Between the cylinder of an air gripper and its open linkage, a 5.97 mm hardened stainless rod slides 3 mm to and fro, two million times a year, with side loads up to 180 N; the part wanted guides it, keeps 7 bar in, and stops the piston, which lands with 266 N. Counting from the linkage side, the aluminium body has an M12 × 0.5 thread from 0 to 2.7 mm, a 12.8 mm bore to 4.1 mm and a 16 mm bore up to the cylinder's floor at 5.9 mm, where an air hole opens from 8.8 mm off the axis outward. The piston must stop at 6.2 mm, so that air can get under it, and fitters replace the seals from the cylinder side with the rod in place. Yearly need: 500.

Phosphor bronze runs well on a hardened rod with a little grease, so one turned piece can be bearing, seal carrier and stop.

The rear land is about 3 mm long and takes the 180 N at 180 / (6 × 3) = 10 MPa. In front of it a groove, 8.5 mm across and 2 mm wide, holds a 1.5 mm O-ring on the rod, squeezed about 16 per cent. A second O-ring sits on the 11.2 mm neck between thread and flange and seals against the body.

The flange rests on the step at 4.1 mm. Air pressure and the landing piston both push it onto that step, so the thread only has to keep the bush in place. Its face stands 0.3 mm above the cylinder's floor, which leaves the gap for air, and at 15.98 mm across it leaves the air hole open.

Two 2 mm holes, 1 mm deep, take a pin driver from the front. The bush then slides off the rod with both seals.

The part in CadQuery (millimetres):

```python
"""Rod bush. Guides the rod and stops the piston; a pin driver takes it out with both its seals. Origin: the rear face"""

import cadquery as cq

EDGE = 0.2  # broken edge
LEAD = 0.3  # lead-in of seats and holes
ROD_D = 6
STATIC_GROOVE_W = 1.4
STATIC_GROOVE_DEPTH = 0.8
BUSH_L = 6.2
BUSH_THREAD_D = 12
BUSH_THREAD_L = 2.7
BUSH_GLAND_D, BUSH_FLANGE_D, BUSH_PLAY = 12.8, 16, 0.02
BUSH_NECK_D = BUSH_GLAND_D - 2 * STATIC_GROOVE_DEPTH
BUSH_SHOULDER = BUSH_THREAD_L + STATIC_GROOVE_W
BUSH_BEARING_L = 3.3
ROD_GLAND_D = 8.5
ROD_GLAND_L = 2
SPANNER_D, SPANNER_R, SPANNER_DEPTH = 2, 6.1, 1


bore, thread, neck, flange = ROD_D / 2, BUSH_THREAD_D / 2, BUSH_NECK_D / 2, (BUSH_FLANGE_D - BUSH_PLAY) / 2
gland = ROD_GLAND_D / 2
bush = (
    cq.Workplane("XZ")
    .polyline([
        (bore + LEAD, 0), (thread - LEAD, 0), (thread, LEAD), (thread, BUSH_THREAD_L), (neck, BUSH_THREAD_L),
        (neck, BUSH_SHOULDER), (flange - LEAD, BUSH_SHOULDER), (flange, BUSH_SHOULDER + LEAD),
        (flange, BUSH_L), (bore + EDGE, BUSH_L), (bore, BUSH_L - EDGE),
        (bore, BUSH_BEARING_L + ROD_GLAND_L), (gland, BUSH_BEARING_L + ROD_GLAND_L),
        (gland, BUSH_BEARING_L), (bore, BUSH_BEARING_L), (bore, LEAD),
    ])
    .close()
    .revolve(360, (0, 0, 0), (0, 1, 0))
    .faces(">Z")
    .workplane(origin=(0, 0, BUSH_L))
    .pushPoints([(SPANNER_R, 0), (-SPANNER_R, 0)])
    .hole(SPANNER_D, SPANNER_DEPTH)
)

result = bush
```
